Cover the service opening in a robot's sloping hood. All sizes lie in the slope: u runs rearward from the centre of a steel post that passes up through the hood, and w is measured to each side.

- Opening: u = 51 to 950, w = ±229 in front and ±268 at the rear
- M4 nuts in the hood at u = 25, 330, 635 and 929, at w = ±249, ±262, ±275 and ±288
- The hood's side edges: w = ±268 at u = −10, ±310 at u = 970; a console wall stands at u = 987
- A screen on the console overhangs the lid's rear, with about 240 mm free under it and its cables; its leads come down in front of the wall, from u = 974
- Foam tape, 3 mm thick, lies round the opening, to be squeezed to 2 mm
- Post: 42.4 mm across and upright, while the hood rises by 10° to the rear; it stays in place when the lid comes off
- A flush pull is bought in, for a cut-out of 100 x 30 mm

One person lifts it off. Water drips on it, and sap must wipe off. 30 a year.

A flat sheet is enough, since the foam does the sealing and the hood's rim carries it. In 2 mm aluminium it weighs about 3 kg, which one person lifts with one hand; steel would weigh nearly three times as much.

The lid is 980 mm long. It widens from 531 to 615 mm, staying 3 mm inside the hood's edges all along, and its corners are rounded to 4 mm. It overlaps the opening by 20 mm at the rear, and more at the sides and in front, so the foam has a full rim to press on.

Eight of the lid's eighteen 4.5 mm holes match the nuts. Alone they would be too far apart to keep the foam squeezed: about 300 mm along the sides, and 498 and 575 mm across the front and rear. The foam pushes back with roughly 0.5 N on each millimetre. Over 300 mm that push would bow the edge of a flat 2 mm sheet up by about 4 mm, and across the ends by far more, against only 1 mm of squeeze. Water would get in between the screws, most of all at the middle of both ends. So the lid has ten more holes: one midway between each two along the sides, and at w = ±85 two at u = 41 and two at u = 960. The hood's designer is asked for ten more M4 nuts under them, and the foam is pierced for their screws. No two neighbours are much over 200 mm apart. There the full push would bow the sheet by about 1.2 mm, but the foam eases as the sheet rises: they balance at about 1.2 / (1 + 1.2) = 0.55 mm, short of the 1 mm, so some squeeze is left.

The front edge has a rounded notch, 48.4 mm wide, that leaves 3 mm beside the post and 2 mm behind it, since the slope cuts the upright post at a slant. It is open to the front, so the lid comes off with the post standing, but not straight back: it must go back 32 mm to leave the post, and the screen's leads are 4 mm behind it. With its rear edge lifted by 150 mm, the lid reaches 39 mm less far; then it draws back clear of the post and goes off to one side, under the screen.

The pull's cut-out is at u = 848, near the rear edge, which comes up first. It is reached from the robot's side, since the console stands between it and the operator's place. Laser cutting makes the whole shape in one pass, without a bend; then all edges are broken by 0.2 to 0.5 mm, as hands lift and wipe the lid.

The part in FreeCAD (millimetres):

```python
"""Hood lid, drawn tilted as it lies on the robot: x is w, y runs level to the rear, and z runs up from the floor.

The post's centre is at y = -175, so u = 1.0157 * (y + 175).
"""

import math
import FreeCAD as App
import Part
from FreeCAD import Vector

CLEAR = {2: 2.4, 2.5: 2.9, 3: 3.4, 4: 4.5, 5: 5.5, 6: 6.6, 8: 9, 10: 11}
SIDES = (-1, 1)

SHEET = 2
CREASE_Y, CREASE_Z, HOOD_SLOPE = -760, 427, 0.178
HOOD_HIP = (310, 815)
HOOD_BROW = (240, -748, 437)
LID_YS, LID_SLOT, LID_SLOT_Y, LID_RIM = (-185, 780), (100, 30), 660, 42
LID_SCREW_YS = (-150, 0, 150, 300, 450, 595, 740)
LID_END_SCREW_X, LID_END_SCREW_YS = 85, (-135, 770)  # across the front and rear, where the foam would bow the sheet most
LID_GAP = 2
POST_Y = -175
POST_D = 42.4

along = math.hypot(1, HOOD_SLOPE)
HOOD_TOP = App.Placement(Vector(0, CREASE_Y, CREASE_Z), App.Rotation(Vector(1, 0, 0), math.degrees(math.atan(HOOD_SLOPE))))


def rounded(plate, r):
    """A flat plate with its upright edges rounded."""
    return plate.makeFillet(r, [e for e in plate.Edges if e.BoundBox.ZLength > SHEET / 2])


def oblong(width, travel):
    """A slot's face along y, about the origin."""
    r, c = width / 2, travel / 2
    edges = [
        Part.LineSegment(Vector(r, -c, 0), Vector(r, c, 0)).toShape(),
        Part.Arc(Vector(r, c, 0), Vector(0, c + r, 0), Vector(-r, c, 0)).toShape(),
        Part.LineSegment(Vector(-r, c, 0), Vector(-r, -c, 0)).toShape(),
        Part.Arc(Vector(-r, -c, 0), Vector(0, -c - r, 0), Vector(r, -c, 0)).toShape(),
    ]
    return Part.Face(Part.Wire(edges))


def on_top(x, y):
    """The lid's underside at x and y, in the frame of the hood's top."""
    return Vector(x, (y - CREASE_Y) * along, LID_GAP)


def top_edge(y):
    """Half the width of the hood's top."""
    return HOOD_BROW[0] + 4 + (HOOD_HIP[0] - HOOD_BROW[0] - 2) * (y - HOOD_BROW[1]) / (HOOD_HIP[1] - HOOD_BROW[1])


def hood_panel(ys, inset, r):
    """A sheet along the hood's top, whose sides follow the top's edges."""
    corners = [on_top(s * (top_edge(y) - inset), y) for s, y in zip((-1, 1, 1, -1), (ys[0], ys[0], ys[1], ys[1]))]
    face = Part.Face(Part.makePolygon(corners + corners[:1]))
    return rounded(face.extrude(Vector(0, 0, SHEET)), r)


LID_SCREWS = [on_top(s * (top_edge(y) - LID_RIM / 2), y) for s in SIDES for y in LID_SCREW_YS]
LID_SCREWS += [on_top(s * LID_END_SCREW_X, y) for s in SIDES for y in LID_END_SCREW_YS]

lid = hood_panel(LID_YS, 3, 4)

post_slot = oblong(POST_D + 6, 20).extrude(Vector(0, 0, SHEET))
post_slot.translate(on_top(0, POST_Y) - Vector(0, 10, 0))

slot = Part.makeBox(*LID_SLOT, SHEET, on_top(0, LID_SLOT_Y) - Vector(LID_SLOT[0] / 2, LID_SLOT[1] / 2, 0))
slot = rounded(slot, 4)

screw_holes = [Part.makeCylinder(CLEAR[4] / 2, SHEET, p) for p in LID_SCREWS]

lid = lid.cut([post_slot, slot] + screw_holes)

result = lid.transformed(HOOD_TOP.toMatrix())
Part.show(result)
```
